A compound gear in a servo needs its small half, 20,000 a year. It runs greased on a fixed, hardened 2.00 mm pin at about 5,300 rpm.

Heights start at the bush face under the gear. Another gear's end face lies above at 3.0, so this part runs between the two. It must carry an aluminium wheel, 1.0 thick and 14.2 across, from 0.1 to 1.1, and pass 0.04 N m from it without slip. It drives an aluminium wheel of 45 teeth, module 0.3, 20°, shifted by -0.4 module, from 1.3 to 2.8, on an axis 8.4 away. The tooth force in a stall is 25 N.

How you join it to its own wheel is up to you.

The centres and the 45-tooth wheel leave 11 teeth for the pinion. With a +0.4 shift the tips reach 4.14, but the roots leave only 0.39 of rim round the bore. That thin rim, at an estimated 390 MPa in a stall, calls for 42CrMo4 hardened to 48 HRC.

A wheel in one piece with the pinion would block the hob. So the teeth are hobbed over the whole 2.9 length, and the lower 1.05 is turned down to 3.6. These stubs press into a matching hole in the wheel and carry the torque through their flanks; the step is the wheel's shoulder.

The full teeth are 1.85 long and overlap the driven wheel at both sides. The bore is 2.02, which gives a greased running fit. Its ends are chamfered by 0.1. The wheel grips the stubs with a press of 0.03 on their diameter, which closes the bore there by about 0.01, half its play, and hardening shifts it a little too. So the bore is reamed to 2.01 before hardening, and honed to 2.02 once the wheel is on. The part is blackened before the wheel goes on.

CAD program (FreeCAD, mm):

```python
"""First pinion. z = 0 is the stubs' end, 0.05 above the bush face from which the brief measures.

WHEEL_1_Z, OUTPUT_Z (the gear above) and DECK_BUSH_TOP (the bush face) count from the servo's underside.
"""

import math
import FreeCAD as App
import Part
from FreeCAD import Vector

PRESSURE_ANGLE = 20
SHIFT = 0.4  # in modules, as is a tooth's thinning, which gives the backlash: with the bores' play, 0.6 degrees at the output


def involute(angle):
    return math.tan(angle) - angle


MODULE, COUNT, THINNING = 0.3, 11, 0.05
TIP_R = MODULE * (COUNT / 2 + 1 + SHIFT)
ROOT_R = TIP_R - 2.25 * MODULE

PIN_BORE = 2.02
END_PLAY, GEAR_EDGE = 0.05, 0.1
WHEEL_1_Z, WHEEL_1_H = 23.6, 1.0
OUTPUT_Z = 26.5
DECK_BUSH_TOP = 23.5
GEAR_1_Z = DECK_BUSH_TOP + END_PLAY
LENGTH = OUTPUT_Z - END_PLAY - GEAR_1_Z
STUB_D, STUB_L = 3.6, WHEEL_1_Z + WHEEL_1_H - GEAR_1_Z


def turned(profile):
    """A solid of revolution from (radius, z) corners."""
    points = [Vector(r, 0, z) for r, z in profile]
    face = Part.Face(Part.makePolygon(points + points[:1]))
    return face.revolve(Vector(0, 0, 0), Vector(0, 0, 1), 360)


def polar(r, angle):
    return Vector(r * math.cos(angle), r * math.sin(angle), 0)


def half_tooth(r):
    """Half the angle that an involute tooth spans at radius r."""
    pressure = math.radians(PRESSURE_ANGLE)
    there = math.acos(min(1, MODULE * COUNT / 2 * math.cos(pressure) / r))
    thickness = math.pi / 2 + 2 * SHIFT * math.tan(pressure) - THINNING
    return thickness / COUNT + involute(pressure) - involute(there)


def spline(points):
    curve = Part.BSplineCurve()
    curve.interpolate(points)
    return curve.toShape()


def gear_outline():
    """Involute teeth with round roots; the first tooth points along +X."""
    pitch, foot = 2 * math.pi / COUNT, ROOT_R + 0.25 * MODULE
    radii = [foot + (TIP_R - foot) * k / 4 for k in range(5)]
    edges = []
    for k in range(COUNT):
        rising = [polar(r, k * pitch - half_tooth(r)) for r in radii]
        falling = [polar(r, k * pitch + half_tooth(r)) for r in reversed(radii)]
        next_foot = polar(foot, (k + 1) * pitch - half_tooth(foot))
        edges += [
            spline(rising),
            Part.Arc(rising[-1], polar(TIP_R, k * pitch), falling[0]).toShape(),
            spline(falling),
            Part.Arc(falling[-1], polar(ROOT_R, (k + 0.5) * pitch), next_foot).toShape(),
        ]
    return Part.Face(Part.Wire(edges))


def bore_profile(bore, length, mouth):
    """A bore with a lead-in at each end, from its top down."""
    return [(bore / 2 + mouth, length), (bore / 2, length - mouth), (bore / 2, mouth), (bore / 2 + mouth, 0)]


stub, edge = STUB_D / 2, GEAR_EDGE
blank = turned([(stub - edge, 0), (stub, edge), (stub, STUB_L), (TIP_R, STUB_L),
                (TIP_R, LENGTH - edge), (TIP_R - edge, LENGTH), *bore_profile(PIN_BORE, LENGTH, edge)])
# Half a pitch round, so that the seam falls in a tooth gap
blank.rotate(Vector(0, 0, 0), Vector(0, 0, 1), 180 / COUNT)

result = blank.common(gear_outline().extrude(Vector(0, 0, LENGTH)))
Part.show(result)
```
